This piece holds a carrier's lever shut until a button is pressed. Datum: y rearward from the disk drive's front, z from the lower guide.

- It turns on a 2 mm pin at y −30.5, z 23.3.
- The lever's lug is 6 mm wide. It has a barb whose front face is at y −38.1 and whose lower edge is at z 22.5. The lug pulls forward, with 31 N if someone tugs at the locked lever. On closing it comes from the front and must snap in by itself.
- The button's stem touches at y −33.0, z 14.5, and moves 2 mm rearward.
- A coil spring, 5 mm across, pushes forward at z 10.4 from a wall at y −21.5, with 2 to 5 N.
- Room: 10.6 mm wide at the pin, 6.5 mm below z 17.
- No grease; 500,000 a year.

The button pushes rearward, but the hook has to move down, so the catch is a bell crank. Acetal slides on pin, stem and lug without grease. It is moulded, with the tool parted through its middle.

- **Hook:** its face stands 8 mm ahead of the pin, with 0.4 mm of play to the barb, and overlaps it by 1.1 mm. The stem pushes 8.8 mm below the pin, so 2 mm of travel turns the catch about 14° and drops the hook some 1.9 mm.
- **Holding:** the lug pulls slightly below the pin's axis, which turns the hook further in, not out.
- **Strength:** the arm is 2.2 × 5.8 mm, and 31 N acts about 2 mm above its middle. Bending and tension together give some 15 MPa.
- **Snapping in:** a slope on the hook's front lets the barb push it down.
- **Spring seat:** a tapered peg, 3.4 mm across, centres the coil.
- **Hub:** 10.2 mm wide, to keep the catch square on its pin.

The part in OpenSCAD (millimetres):

```openscad
// Catch. A bell crank about x: the button pushes the leg, and the hook drops.
//
// The origin lies on the pin's axis, midway across the catch; y runs rearward and z up.

$fn = 96;

DRAFT = 0.6;
BUTTON_Z = 10.4;
WELL_HALF = 5.4;
CATCH = [-30.5, 23.3];
CATCH_PIN_D = 2;
CATCH_ARM_T = 2.5;
CATCH_HALF = 2.9;
BARB_Y = -38.1;
BARB_PLAY = 0.4;
PEG_D = 3.4;
PEG_L = 2;
PEG_DRAFT = 10;
EPS = 0.1;

barb = BARB_Y - BARB_PLAY - CATCH[0];
seat = BUTTON_Z - CATCH[1];

// A sketch in y and z.
module side(x) {
    translate([x, 0, 0]) rotate([90, 0, 90]) children();
}

// Points of an arc about c, from angle a to angle b.
function arc(c, r, a, b, n = 24) =
    [for (i = [0:n]) let (t = a + (b - a) * i / n) c + r * [cos(t), sin(t)]];

module crank() {
    side(-CATCH_HALF)
        linear_extrude(2 * CATCH_HALF)
            polygon(concat(
                [[0, 0], [-CATCH_ARM_T, 0], [-CATCH_ARM_T, -1.1], [barb, -1.1],
                 [barb, 0.3], [barb - 0.5, 0.3], [barb - 2.3, -1.6]],
                arc([barb - 2.3 + 0.6, -3.3 + 0.6], 0.6, 180, 270),
                arc([-CATCH_ARM_T - 1, -3.3 - 1], 1, 90, 0),
                arc([-CATCH_ARM_T + 0.6, seat - 3 + 0.6], 0.6, 180, 270),
                arc([-0.6, seat - 3 + 0.6], 0.6, 270, 360)
            ));
}

// Widest at the middle, with draft towards both ends.
module boss() {
    l = WELL_HALF - 0.3;
    r = 2.6 - l * tan(DRAFT);
    side(0)
        rotate_extrude()
            polygon([[0, -l], [r, -l], [2.6, 0], [r, l], [0, l]]);
}

module peg() {
    translate([0, -EPS, seat])
        rotate([-90, 0, 0])
            cylinder(h = PEG_L + EPS,
                     r1 = PEG_D / 2 + EPS * tan(PEG_DRAFT),
                     r2 = PEG_D / 2 - PEG_L * tan(PEG_DRAFT));
}

module pin_hole() {
    side(-WELL_HALF) cylinder(h = 2 * WELL_HALF, r = CATCH_PIN_D / 2 + 0.1);
}

difference() {
    union() {
        crank();
        boss();
        peg();
    }
    pin_hole();
}
```
